Design the outer tube of a telescopic side arm for glasses. All distances run from the hinge axis, along the arm.

At the hinge end a lug with a flat end at 4.5 mm enters the tube with a spigot 2.45 mm across and 3 mm long; the two are brazed. From 7.5 mm a sliding stage runs inside. It is 2.2 mm across, with collars of 2.55 mm that need 0.05 mm of play. Pushed home, its foremost collar ends at 21.5 mm. It must travel 34 mm and then stop for good, guided closely at the mouth. A plastic tip closes up to 57 mm, so the tube must end before that.

The arm's far tip, 139.5 mm out, may be pushed sideways with 1 N. The tube touches skin and sweat. We make two per pair, 400,000 a year.

Drawn stainless 304 tube, sawn to length, needs no finish against sweat. The collars and their play call for a 2.6 mm bore. With a 0.2 mm wall the outside is 3 mm.

The worst bending is at the lug: 1 N x 135 mm over a section modulus of 1.15 mm³ is 117 MPa. Brazing softens the tube there, but annealed 304 still yields only at about 200 MPa.

The length is 52 mm, from 4.5 to 56.5. The last millimetre is swaged down to a 2.26 mm bore. That guides the 2.2 mm stage with 0.06 mm of play, and stands 0.145 mm a side in the way of the collars. The narrowing starts at 55.5 mm, 34 mm beyond the foremost collar, so it is also the travel stop. It must be swaged after the stage is inside.

The model, in OpenSCAD:

```openscad
// Temple tube, along z. Its lug end is at z = 0, which lies 4.5 mm from the hinge axis; its mouth is at the top.

$fn = 96;

TUBE_D = 3;
TUBE_L = 52;
TUBE_WALL = 0.2;
MOUTH_L = 1;
SWAGE = 0.17;
swaged = true;
outside = TUBE_D;
length = TUBE_L;

r = outside / 2;
neck = swaged ? SWAGE : 0;
wall = [
    [r, 0],
    [r, length - MOUTH_L],
    [r - neck, length - MOUTH_L + SWAGE / 2],
    [r - neck, length]
];

module tube() {
    rotate_extrude()
        polygon(concat(
            wall,
            [for (i = [len(wall) - 1 : -1 : 0]) wall[i] - [TUBE_WALL, 0]]
        ));
}

tube();
```
